- Carries a potted rectifier of about 80 g behind the terminal box of a motor.
- Datum: centre of the flat seat on the motor, x forward, y across, z outward.
- It lies between that seat (52 x 58 mm) and the gasket of the terminal box (54 x 59 mm), and must support the gasket.
- M4 screws pass at (±21, ±21), (22, -4) and (-9, ±24.5). A rubber bush 17 mm across passes at (-14, 0).
- The rectifier's open face, 47 mm in z by 58 mm in y, must be covered. It stands at x = -48, centred at z = 29. Two M3 x 30 screws come from behind, at opposite corners of a 36 x 48 mm rectangle, and reach 3.6 mm past that face.
- The lid of the box has a bowed rim, which reaches back to x = -45.3 at y = 0 but only to x = -41.7 at y = ±24. The fan cowl lies 1 mm below the seat's plane.
- Motor vibration, coolant splash. 12,000 a year.

Everything here can be done with one bent strip, so it is an angle of 1.5 mm DC01 from a progressive die, zinc-plated against coolant. It is 58 mm wide, as wide as the rectifier.

The flat leg runs from x = 27 back to the bend, and the box's own screws clamp it between seat and gasket. Seven 4.5 mm holes pass the M4 screws, and an 18 mm hole clears the bush. Straight on from the seat, the leg passes 1 mm above the cowl.

The upright leg stands from x = -48 to -46.5, just behind the lid. It rises to z = 52.5, level with the rectifier's edge, and so covers its open face. A 1.5 mm sheet gives an M3 screw only three turns. The holes are therefore drawn into collars 1.2 mm high, which makes 2.7 mm of thread. There are only the two that the rectifier uses, at (y, z) = (-24, 47) and (24, 11). Holes at the other two corners, (24, 47) and (-24, 11), would serve nothing and would be 3 mm openings into its case, where coolant can splash in.

CAD program (OpenSCAD, mm):

```openscad
// Rectifier bracket.

$fn = 96;
eps = 0.01;

M4_CLEAR = 4.5;
BOX_AT = 135;
SEAT_TOP = 64.5;
SEAT_W = 54;
BEND_R = 1.5;
BOX_SCREWS = [for (x = [-21, 21], y = [-21, 21]) [x, y]];
EARTH = [22, -4];
LEAD_X = -14;
BUSH_D = 17;
BLOCK_X = -9;
EAR_Y = 24.5;
BLOCK_SCREWS = [[BLOCK_X, -EAR_Y], [BLOCK_X, EAR_Y]];
SEAT_HOLES = concat(BOX_SCREWS, [EARTH], BLOCK_SCREWS);
ANGLE_T = 1.5;
RECT_AT = 183;
RECT_OUT = 93.5;
RECT_H = 47;
RECT_W = 58;
RECT_SCREW = [18, 24];

ANGLE_BACK = BOX_AT - RECT_AT;
ANGLE_FRONT = SEAT_W / 2;
ANGLE_TOP = RECT_OUT + RECT_H / 2 - SEAT_TOP;
COLLAR_H = 1.2;

inner = ANGLE_BACK + ANGLE_T;

function arc(centre, r, from, to, steps = 24) =
    [for (i = [0:steps])
        let (a = from + (to - from) * i / steps)
        centre + r * [cos(a), sin(a)]];

module angle_profile() {
    bend = [inner + BEND_R, ANGLE_T + BEND_R];
    polygon(concat(
        [[ANGLE_FRONT, 0], [ANGLE_FRONT, ANGLE_T]],
        arc(bend, BEND_R, 270, 180),
        [[inner, ANGLE_TOP], [ANGLE_BACK, ANGLE_TOP]],
        arc(bend, BEND_R + ANGLE_T, 180, 270)
    ));
}

module at_rect_screws() {
    // two opposite corners only: holes at the others would open into the rectifier's case
    for (side = [-1, 1])
        translate([inner, side * RECT_SCREW[1], RECT_OUT - SEAT_TOP - side * RECT_SCREW[0]])
            rotate([0, 90, 0])
                children();
}

difference() {
    union() {
        rotate([90, 0, 0])
            linear_extrude(height = RECT_W, center = true)
                angle_profile();
        at_rect_screws()
            translate([0, 0, -ANGLE_T / 2])
                cylinder(d = 3 + ANGLE_T, h = COLLAR_H + ANGLE_T / 2);
    }

    for (p = SEAT_HOLES)
        translate([p[0], p[1], -eps])
            cylinder(d = M4_CLEAR, h = ANGLE_T + 2 * eps);

    translate([LEAD_X, 0, -eps])
        cylinder(r = BUSH_D / 2 + 0.5, h = ANGLE_T + 2 * eps);

    // M3 in drawn collars
    at_rect_screws()
        translate([0, 0, -ANGLE_T - eps])
            cylinder(d = 3, h = ANGLE_T + COLLAR_H + 2 * eps);
}
```
